3,000 caps a year are needed to cover the turning spline nut under a robot's arm and to keep a loose stop buffer beneath it. Heights count down from the arm's flat underside, places from the nut's axis with x forward. The nut is 32.5 mm across and ends at 26.4; its bearing's flange and the screw heads on that reach a radius of 27 mm and a depth of 6.5. The buffer is 36 mm wide and 7 mm thick, with a 30 x 2 mm washer glued beneath. A 30 mm collar on the shaft comes up from below and must lift both against the nut without touching the cap. The 7 mm head of its clamp screw, centred 5 mm below the collar's top, stands out to a radius of 16.8 mm. A bearing holder 23 mm across hangs at (-49.9, -17.2), to a depth of 7.5 with its shaft, and can be shifted 1.5 mm toward the nut or away. M3 threads, 6 mm deep, lie at (-6, ±36.3). The cap bears no load but the buffer's weight.

A light cover with two joined rounds suits a moulding: ABS, 2 mm thick, parted at the rim, with 2° of draft on its skirt. The outline is a 33 mm radius round the nut and a 15.5 mm radius round the bearing holder, joined by tangents. The tail clears the holder by about 0.3 mm at the end of its adjustment.

Round the nut a narrower nose, 43 mm across, goes down to 36 mm. Its floor has a 32 mm hole, which passes the collar with 1 mm all round, but not the head of its clamp screw. The buffer rests on the 2 mm ledge left round that hole, with its washer inside the hole and 0.6 mm free below the nut. The collar therefore meets the washer first, and the blow goes into the nut. The screw's head, though, reaches 0.8 mm beyond the hole's edge. It would strike a plain edge when the collar has risen 2.7 mm from the washer, with the buffer squeezed by only 2.1 mm, so a hard blow could reach the cap. The hole's lower edge therefore has a 1.5 mm chamfer at 45°, 35 mm across at the underside; the head stays clear until the buffer is squeezed by 3.5 mm, half its thickness. The ledge is left 0.5 mm thick at the hole, which is enough for the buffer's weight.

Two ears, 7 mm high, take M3 x 12 screws, which reach 5 mm into the arm.

The part in CadQuery (millimetres):

```python
"""Nut cap, drawn in its place on the robot's arm.

z points up: the arm's underside lies at z = 229, and the nut's axis at x = 175, y = 0. The intermediate shaft is the one in the bearing holder.
"""

import math
import cadquery as cq

ARM_2 = 175
CLEAR = {2.5: 2.9, 3: 3.4, 4: 4.5, 5: 5.5, 6: 6.6, 8: 9}
CAP_R, CAP_STEP, CAP_NOSE_R, CAP_LOW, CAP_TAIL_R, CAP_TAIL_Z, CAP_WALL, CAP_EAR_Z = 33, 209, 21.5, 193, 15.5, 220, 2, 222
CAP_SCREWS = [(ARM_2 - 6, -36.3), (ARM_2 - 6, 36.3)]
TRAY_LOW = 229
BELT_PITCH = 3
PINION_TEETH = 20
SPLINE_TEETH = 64
SECOND_BELT = 80
SECOND_HEADING = 19
COLLAR_D = 30
HOLE_CHAMFER = 1.5  # under the collar's hole, for the head of the collar's clamp screw


def tan(degrees):
    return math.tan(math.radians(degrees))


def polar(r, degrees, about=(0, 0)):
    return about[0] + r * math.cos(math.radians(degrees)), about[1] + r * math.sin(math.radians(degrees))


def pitch_radius(teeth):
    return teeth * BELT_PITCH / (2 * math.pi)


def belt_span(small, large, teeth):
    """Centre distance at which a belt of so many teeth is taut."""
    step, span = pitch_radius(large) - pitch_radius(small), teeth * BELT_PITCH / 2
    for _ in range(30):
        lean = math.asin(step / span)
        span = ((teeth - (small + large) / 2) * BELT_PITCH - 2 * lean * step) / (2 * math.cos(lean))
    return span


SHAFT_AT = (ARM_2, 0)
IDLER_AT = polar(-belt_span(PINION_TEETH, SPLINE_TEETH, SECOND_BELT), SECOND_HEADING, SHAFT_AT)


def taper(at, d, z0, z1, draft):
    """A drafted round, d across at z0, that grows toward z1."""
    length = abs(z1 - z0)
    cone = cq.Solid.makeCone(d / 2, d / 2 + length * tan(draft), length, cq.Vector(*at, z0), cq.Vector(0, 0, z1 - z0))
    return cq.Workplane(obj=cone)


def cap_plan(z, inset):
    """A circle round the shaft and a smaller one round the intermediate shaft, joined by their tangents."""
    r, tail = CAP_R - inset, CAP_TAIL_R - inset
    back, spread = SECOND_HEADING + 180, math.degrees(math.acos((r - tail) / math.dist(SHAFT_AT, IDLER_AT)))
    nose = [polar(r, back + a, SHAFT_AT) for a in (spread, 180, -spread)]
    end = [polar(tail, back + a, IDLER_AT) for a in (-spread, 0, spread)]
    return (
        cq.Workplane("XY", origin=(0, 0, z))
        .moveTo(*nose[0])
        .threePointArc(nose[1], nose[2])
        .lineTo(*end[0])
        .threePointArc(end[1], end[2])
        .close()
        .val()
    )


def cap_form(wall):
    plans = [cap_plan(z, wall + (TRAY_LOW - z) * tan(2)) for z in (CAP_STEP, TRAY_LOW)]
    side = (
        cq.Workplane("XZ", origin=(0, 50, 0))
        .polyline([
            (100, CAP_TAIL_Z + 2 + wall),
            (140, CAP_TAIL_Z - 7 + wall),
            (220, CAP_STEP + 3 + wall),
            (220, TRAY_LOW + 1),
            (100, TRAY_LOW + 1),
        ])
        .close()
        .extrude(100)
        .edges(cq.selectors.NearestToPointSelector((140, 0, CAP_TAIL_Z - 7 + wall)))
        .fillet(60)
    )
    r = CAP_NOSE_R - wall
    nose = (
        cq.Workplane("XZ", origin=(*SHAFT_AT, 0))
        .polyline([
            (0, CAP_LOW + wall),
            (r - 1.2, CAP_LOW + wall),
            (r - 0.4, CAP_LOW + wall + 0.8),
            (r, CAP_STEP + wall / 2),
            (r + 7, CAP_STEP + 5 + wall),
            (0, CAP_STEP + 5 + wall),
        ])
        .close()
        .revolve(360, (0, 0, 0), (0, 1, 0))
    )
    form = cq.Workplane(obj=cq.Solid.makeLoft(plans, True)).intersect(side).union(nose)
    if not wall:
        for at in CAP_SCREWS:
            form = form.union(taper(at, 10, CAP_EAR_Z, TRAY_LOW, 2))
    return form


def make_nut_cap():
    hole = cq.Workplane("XY", origin=(*SHAFT_AT, CAP_LOW)).circle(COLLAR_D / 2 + 1).extrude(CAP_WALL)
    cap = (
        cap_form(0)
        .cut(cap_form(CAP_WALL))
        .cut(hole)
        .cut(taper(SHAFT_AT, COLLAR_D + 2, CAP_LOW + HOLE_CHAMFER, CAP_LOW, 45))
    )
    for at in CAP_SCREWS:
        cap = cap.cut(taper(at, CLEAR[3], CAP_EAR_Z, TRAY_LOW, 1))
    return cap


result = make_nut_cap()
```
